On top of a capacitor's water head, a 60 mm hexagon, stands a housing that carries the tuning screw's thrust bearing and stops its nut at the top of the stroke; 300 a year, removable at a bench for greasing. From the head's shoulder upward, a spigot 49.95 mm across rises 17 mm, with a groove 4.4 mm wide and 47 mm at its root centred at 6 mm, where seal leakage must drain out; the nut's flange, 35 mm across and 4 mm thick, starts with its underside at 13 mm and travels 46 mm; the 12 x 26 x 9 mm bearing stands at 68 mm, with a 16.4 mm keeper below it that goes in with the screw, and a 42 mm cover with six M3 screws on a 33 mm circle lies at 77 mm. The bearing carries 1,600 N in use, and a motor run into its stops puts 2,800 N on bearing or cover.

The housing is turned from aluminium hexagon bar, light at the top of the unit, then drilled and painted. The 60 mm flats continue the head's and leave a 5 mm wall round a 50 mm bore that fits the spigot.

- **Ceiling:** at 13 + 4 + 46 = 63 mm, it stops the nut.
- **Bearing web:** 5 mm is left under the bearing. The 18 mm hole lets the keeper through.
- **Bearing seat:** 26.2 mm lets the bearing float to the nut's axis. Above 71 mm it widens to 27 mm, so the turning race runs clear.
- **Fixing:** three M4 set screws enter the groove. With the cover pushed up, each holds 2,800 / 3 = 930 N.
- **Drain:** a 2 mm hole at 6 mm opens the groove to the outside.
- **Top:** a 12 mm radius rounds the corners and leaves a 45 mm flat for the cover.

The part in CadQuery (millimetres):

```python
"""Cap."""

from math import cos, radians
import cadquery as cq

SLIP = 0.05
BREAK = 0.5
M3 = (3, 0.5, 2.5, 7, 9)
M4 = (4, 0.7, 3.3, 10, 12.5)
CERAMIC_H = 117
CERAMIC_Z = 41
CAN_H = 77
WELD_RING_H = 9
CAN_Z = CERAMIC_Z + CERAMIC_H
TERMINAL_H = 19
UPPER_Z = CAN_Z + CAN_H - WELD_RING_H
TOP_Z = UPPER_Z + TERMINAL_H
STROKE = 46
HEX = 60
HEX_CORNERS = HEX / cos(radians(30))
SEAM_H = 73
PLUG_H = 10
SPIGOT_D = 50
BUSH_H = 13
BUSH_SEAT = 71
WASHER_T = 2
CHAMBER_Z = TOP_Z - PLUG_H
BUSH_Z = CHAMBER_Z + BUSH_SEAT
NUT_Z = BUSH_Z + BUSH_H + WASHER_T
NUT_FLANGE = 4
CAP_Z = CHAMBER_Z + SEAM_H
CAP_H = 77
CROWN_R = 12
SET_H = 6
SET_SCREWS = 3
CEILING_H = NUT_Z + NUT_FLANGE + STROKE - CAP_Z  # stop at least capacitance
WEEP_D = 2
BEARING_H = 9
RACE_H = 3
RACE_SEAT = 26.2
RACE_ROOM = 27
CAP_HOLE = 18
COVER_PCD = 33
COVER_SCREWS = 6


def tapped(places, thread):
    d, _, drill, depth, drilled = thread
    return places.cboreHole(drill, d, depth, drilled)


crown = (
    cq.Workplane("XY")
    .circle((HEX_CORNERS + SLIP) / 2)
    .extrude(CAP_H)
    .faces(">Z").edges().fillet(CROWN_R)
)

cap = (
    cq.Workplane("XY")
    .polygon(6, HEX_CORNERS)
    .extrude(CAP_H)
    .intersect(crown)
    .cut(cq.Workplane("XY").circle(SPIGOT_D / 2).extrude(CEILING_H))
    .faces(">Z").workplane(origin=(0, 0, CAP_H))
    .cboreHole(CAP_HOLE, RACE_SEAT, BEARING_H)
    .faces(">Z").workplane(origin=(0, 0, CAP_H))
    .hole(RACE_ROOM, BEARING_H - RACE_H)
    .faces("<Z").edges("%CIRCLE").chamfer(BREAK)
)

cap = tapped(
    cap.faces(">Z").workplane(origin=(0, 0, CAP_H))
    .polarArray(COVER_PCD / 2, 0, 360, COVER_SCREWS),
    M3,
)

set_hole = (
    cq.Workplane("XZ", origin=(0, -HEX / 2, SET_H))
    .circle(M4[0] / 2)
    .extrude(-(HEX - SPIGOT_D))
)
for i in range(SET_SCREWS):
    cap = cap.cut(set_hole.rotate((0, 0, 0), (0, 0, 1), i * 360 / SET_SCREWS))

weep = cq.Workplane("XZ", origin=(0, 0, SET_H)).circle(WEEP_D / 2).extrude(-HEX)

result = cap.cut(weep)
```
